The whole beam of a 1 kg balance rocks on this part, which is fixed through the beam and rests in two hard rings.

Measured along the part from the beam's middle, and across it from its axis:
- Beam: a 5 mm hole, 12 mm long, in cast brass. The part must stay put by friction alone.
- Rings: 5.2 mm bore, from 6.5 to 14.5 mm on each side, about 62 HRC.
- The line of contact is 2.1 mm below the axis, straight through both rings.
- Rocks 5° each way with next to no friction.
- It goes in last, through the front ring, with the beam already between the rings.
- Load: 29 N, shared by both ends.
- Indoors, unoiled; 300 a year.

Low friction under load calls for a hard, sharp edge, so this is tool steel O1, turned, hardened and ground.

The middle is a round shank of Ø5.02, which is 0.02 mm tight in the beam. It still passes the 5.2 mm ring on its way in. The ends are Ø4.8, so the leading one goes through the beam's hole without touching it, and a short taper leads the shank in after it.

Both ends are ground to a 60° edge, 2.1 mm from the axis. That is inside the shank's circle, so the edge is not struck as the part is driven in. The two edges share one line and can be ground at one setting.

The overall length is 29 mm, and each edge spans its ring from end to end. From edge to back the blade is 4.5 mm high, which leaves 0.7 mm above it in the ring for rocking.

The model, in FreeCAD:

```python
"""Centre knife, lying along Z with the beam's middle at z = 0. Its edges point to +X, which is down in the balance."""

from math import radians, tan

import FreeCAD as App
import Part
from FreeCAD import Vector

SHEARS_W = 29
BLOCK_T = 12
KNIFE_D = 5
BLADE_D = 4.8
KNIFE_FIT = 0.02
EDGE_OFF, EDGE_ANGLE = 2.1, 60  # from the knife's axis
CENTRE_EDGES = [(-SHEARS_W / 2, -BLOCK_T / 2), (BLOCK_T / 2, SHEARS_W / 2)]
SHANK_R = (KNIFE_D + KNIFE_FIT) / 2
BLADE = [(0, -SHEARS_W / 2), (BLADE_D / 2, -SHEARS_W / 2), (BLADE_D / 2, -BLOCK_T / 2), (SHANK_R, 0.8 - BLOCK_T / 2)]
CENTRE_KNIFE = [*BLADE, *((r, -z) for r, z in reversed(BLADE))]

flank = KNIFE_D * tan(radians(EDGE_ANGLE / 2))
profile = Part.makePolygon([Vector(r, 0, z) for r, z in [*CENTRE_KNIFE, CENTRE_KNIFE[0]]])
pin = Part.Face(profile).revolve(Vector(0, 0, 0), Vector(0, 0, 1), 360)
for z0, z1 in CENTRE_EDGES:
    tip = Vector(EDGE_OFF, 0, z0)
    wedge = Part.makePolygon(
        [tip, Vector(EDGE_OFF - KNIFE_D, flank, z0), Vector(EDGE_OFF - KNIFE_D, -flank, z0), tip]
    )
    edge = Part.Face(wedge).extrude(Vector(0, 0, z1 - z0))
    waste = Part.makeCylinder(KNIFE_D, z1 - z0, Vector(0, 0, z0)).cut(edge)
    pin = pin.cut(waste)

result = pin
Part.show(result)
```
